A robot joint's last gear stage needs its driving shaft, 1,200 a year. The joint's main wheel has 96 teeth of module 2.5 with a profile shift of -0.4. It lies 137.5 mm away and fills 3 to 33 mm from the case's joint face. The shaft is driven through a wheel with 76 teeth of module 1.5, a 28.00 mm bore and a keyway for an 8 x 7 x 16 key, at 36 to 54 mm. Ball bearings 6205 (25 x 52 x 15 mm) carry it at -15 to 0 and at 74 to 89 mm. It takes 191 Nm at peak, in both directions, and runs in oil.

The distance of 137.5 mm leaves 14 teeth. At that number a plain pinion would be undercut, so it gets a shift of +0.4, which matches the wheel's -0.4 and keeps the centres. Its teeth run from 2 to 34 mm and are one piece with the shaft.

The tooth load is 191 / 0.0175 = 10.9 kN. With the driving wheel's load added, bending is about 86 MPa at the 30.75 mm root and 115 at the key seat. Necks of 30 mm on both sides let the hob pass.

The seat of 28.03 mm holds the wheel by 0.03 mm of interference. That alone grips about 250 Nm at a friction of 0.12, so the key isn't hammered at each reversal. Behind it the shaft drops to 27.6 mm, and the wheel slides freely up to its seat. That step is too low to stop the upper bearing: its flat ends at a diameter of 26.6 mm, and the ring of a 6205, whose corners take at least 1 mm, has no flat face below 27 mm. So a spacer ring with a 28.2 mm bore, 32 mm outside and 20 mm long is asked of the joint's designer. It lies between wheel and bearing, and stops the bearing at 74 mm. The shaft's step ends at 73 mm, so that the bearing's corner never lands on it first. The steel is 16MnCr5, case-hardened, with seats and flanks ground.

The part in build123d (millimetres):

```python
"""Output shaft."""

import math
from collections import namedtuple
from build123d import *

Round = namedtuple("Round", "start outside inside edge", defaults=((), 0.5))  # steps (diameter, up to z); a pair of diameters is a cone
Gear = namedtuple("Gear", "module teeth shift", defaults=(0,))
Key = namedtuple("Key", "width height length in_shaft in_hub")
TIGHT = 0.01  # bearing journals and seats, k6 and M7
PRESS = 0.03  # wheels on shafts
THINNING, MOST_THINNING = 0.02, 0.03  # of each spur tooth: a share of its module, and the limit
KEY_8 = Key(8, 7, 16, 4, 3.3)


def polar(radius, angle, centre=(0, 0)):
    return centre[0] + radius * math.cos(math.radians(angle)), centre[1] + radius * math.sin(math.radians(angle))


def tip(gear):
    return gear.module * (gear.teeth + 2 + 2 * gear.shift)


def outline(circles, inset=0):
    """The closed wire round the circles, anticlockwise."""
    circles = [(u, v, r - inset) for u, v, r in circles]
    if len(circles) == 1:
        return Wire.make_circle(circles[0][2], Plane(circles[0][:2]))
    pairs = list(zip(circles, circles[1:] + circles[:1]))
    normals = [math.degrees(math.atan2(b[1] - a[1], b[0] - a[0]) - math.acos((a[2] - b[2]) / math.dist(a[:2], b[:2]))) for a, b in pairs]
    edges = []
    for (a, b), arrive, leave in zip(pairs, normals[-1:] + normals[:-1], normals):
        turn = (leave - arrive) % 360 - 360 * (a[2] < 0)
        edges.append(Edge.make_three_point_arc(*(polar(a[2], arrive + turn * t, a) for t in (0, 0.5, 1))))
        edges.append(Edge.make_line(polar(a[2], leave, a), polar(b[2], leave, b)))
    return Wire(edges)


OUTPUT_PINION = Gear(2.5, 14, 0.4)
SECOND_PLANE = 36
CEILING = 74
OUTPUT_SHAFT = Round(-15, [(25 + TIGHT, 0), (30, 2), (tip(OUTPUT_PINION), 34), (30, SECOND_PLANE), (28 + PRESS, 55), (27.6, CEILING - 1), (25 + TIGHT, 89)])  # a spacer ring on the wheel stops the upper bearing at CEILING
OUTPUT_KEY = SECOND_PLANE + 9


def across(axis, at):
    return {"X": Plane.YZ.offset(at), "Y": Plane.XZ.offset(-at), "Z": Plane.XY.offset(at)}[axis]


def half_section(points):
    """The face in the XZ plane through points (radius, z)."""
    return Face(Wire.make_polygon([(r, 0, z) for r, z in points]))


def lathe_points(shape):
    """The half section (radius, z) of a turned piece, with a lead-in on every outer corner."""
    def side(steps):
        z, points = shape.start, []
        for d, end in steps:
            first, last = d if isinstance(d, tuple) else (d, d)
            points += [(first / 2, z), (last / 2, end)]
            z = end
        return points
    raw = side(shape.outside) + side(shape.inside or [(0, shape.outside[-1][1])])[::-1]
    raw = [Vector(p) for p, q in zip(raw, raw[1:] + raw[:1]) if p != q]
    points = []
    for before, p, after in zip(raw[-1:] + raw[:-1], raw, raw[1:] + raw[:1]):
        a, b = before - p, after - p
        size = min(shape.edge, 0.4 * a.length, 0.4 * b.length)
        square = p.X > 0 and b.cross(a).Z > 0 and abs(a.dot(b)) < 1e-6
        if square and abs(a.X + b.X) < 0.8:  # a low step is a ramp
            points.append(p + Vector(0, math.copysign(min(1, 0.4 * abs(a.Y + b.Y)), a.Y + b.Y)))
        else:
            points += [p + a.normalized() * size, p + b.normalized() * size] if square and size > 0.15 else [p]
    return [(p.X, p.Y) for p in points]


def section_of(shape):
    return half_section(lathe_points(shape))


def prism(axis, circles, start, end, inset=0, mode=Mode.ADD):
    extrude(across(axis, start) * Face(outline(circles, inset)), end - start, dir={"X": Axis.X, "Y": Axis.Y, "Z": Axis.Z}[axis].direction, mode=mode)


def thinning(gear):
    return min(THINNING * gear.module, MOST_THINNING)


def half_tooth(module, teeth, shift, thinner, radius):
    """Half the angle that a 20 degree involute tooth takes up at a radius."""
    pressure = math.radians(20)
    roll = math.acos(min(1, module * teeth / 2 * math.cos(pressure) / radius))
    return math.degrees((math.pi / 2 + 2 * shift * math.tan(pressure) - thinner / module) / teeth + math.tan(pressure) - pressure - math.tan(roll) + roll)


def cut_teeth(gear, start, end):
    """Spur teeth between two heights; the first tooth lies on +x."""
    outer = tip(gear) / 2 + 0.05
    root = tip(gear) / 2 - 2.25 * gear.module
    foot = max(root, gear.module * gear.teeth / 2 * math.cos(math.radians(20)))
    steps = 4 if gear.teeth < 60 else 2  # two arcs to a flank, or one, follow the involute within 0.01
    flank = [(r, half_tooth(*gear, thinning(gear), r)) for r in (foot + (outer - foot) * (k / steps) ** 1.5 for k in range(steps + 1))]
    pitch = 360 / gear.teeth
    with BuildSketch(Plane.XY.offset(start), mode=Mode.PRIVATE) as gap:
        with BuildLine():
            left, right = [polar(r, a) for r, a in flank], [polar(r, pitch - a) for r, a in flank]
            for k in range(0, steps, 2):
                ThreePointArc(*left[k:k + 3])
                ThreePointArc(*right[k:k + 3])
            Polyline(left[-1], polar(outer + 1, pitch / 2), right[-1])
            Polyline(left[0], *([polar(root, flank[0][1]), polar(root, pitch - flank[0][1])] if foot > root else []), right[0])
        make_face()
    cutter = Solid.extrude(gap.sketch.face(), (0, 0, end - start))
    add([Rot(Z=pitch * k) * cutter for k in range(gear.teeth)], mode=Mode.SUBTRACT, clean=False)


def key_seat(key, diameter, at):
    """The seat of a parallel key on the +x side of a shaft."""
    reach = (key.length - key.width) / 2
    prism("X", [(0, at - reach, key.width / 2), (0, at + reach, key.width / 2)], diameter / 2 - key.in_shaft, diameter / 2 + 0.1, mode=Mode.SUBTRACT)


blank = OUTPUT_SHAFT
gear = OUTPUT_PINION
key = KEY_8
seat_diameter = 28
key_at = OUTPUT_KEY

with BuildPart() as shaft:
    revolve(section_of(blank), Axis.Z)
    key_seat(key, seat_diameter, key_at)
    cut_teeth(gear, blank.start - 1, blank.outside[-1][1] + 1)

result = shaft.part
```
